In a servo motor's front flange, a bearing's outer ring has to be held in its seat from behind. Design the piece that holds it. The datum is the flange's rear boss face, on the shaft axis.

- Outer ring: 26 mm outside, 15.7 mm inside, standing 0.25 mm proud of the datum.
- Inner ring: 15.1 mm outside; it turns and must not be touched.
- Threads: three M2.5 on a 33.6 mm circle, at 90°, 210° and 330°. The screws must seat flat.
- Clamping force: at least 200 N, so that the ring neither creeps nor moves under 29 N along the shaft.
- Room: 45 mm diameter and 2.5 mm behind the datum, screw heads (1.4 mm) included.
- 20,000 pieces a year, at up to 80 °C.

A rigid plate would rest on the proud ring and leave a gap under each screw, which varies with the tolerances of flange and bearing. So the retainer is a spring: a flat stamping of 0.8 mm stainless spring steel 301, 40 mm across.

Its window is a triangle with 9 mm corner radii. At the screws the corners reach 14 mm from the axis, 1 mm outside the ring, so the plate lies flat on the boss there. Between the screws the three sides run 11.5 mm from the axis. They overlap the ring by 1.5 mm, ride up on it and press it down, well clear of the inner ring.

I estimate 240 N at the least, still to be tested. The 2.8 mm screw holes keep 1.4 mm of metal toward the window and 1.8 mm toward the rim. With screw heads the stack is 2.2 mm high.

CAD program (CadQuery, mm):

```python
"""Bearing retainer. Drawn flat, as stamped. The window's corners clear the bearing, so the screws seat flat; its three sides spring over the outer ring."""

import math
import cadquery as cq

M25 = (2.5, 0.45, 2.8)
RETAINER_D, RETAINER_BORE, RETAINER_CORNER_R, RETAINER_T, RETAINER_PCD = 40, 23, 9, 0.8, 33.6
RETAINER_ANGLES = (90, 210, 330)
RETAINER_SCREWS = [(RETAINER_PCD / 2 * math.cos(math.radians(a)), RETAINER_PCD / 2 * math.sin(math.radians(a))) for a in RETAINER_ANGLES]


def polar(radius, angle):
    return radius * math.cos(math.radians(angle)), radius * math.sin(math.radians(angle))


RETAINER_WINDOW = [polar(RETAINER_BORE, angle) for angle in RETAINER_ANGLES]  # a rounded triangle about the bore

window = cq.Workplane("XY").polyline(RETAINER_WINDOW).close().extrude(RETAINER_T).edges("|Z").fillet(RETAINER_CORNER_R)

retainer = (
    cq.Workplane("XY")
    .circle(RETAINER_D / 2)
    .pushPoints(RETAINER_SCREWS)
    .circle(M25[2] / 2)
    .extrude(RETAINER_T)
    .cut(window)
)

result = retainer
```
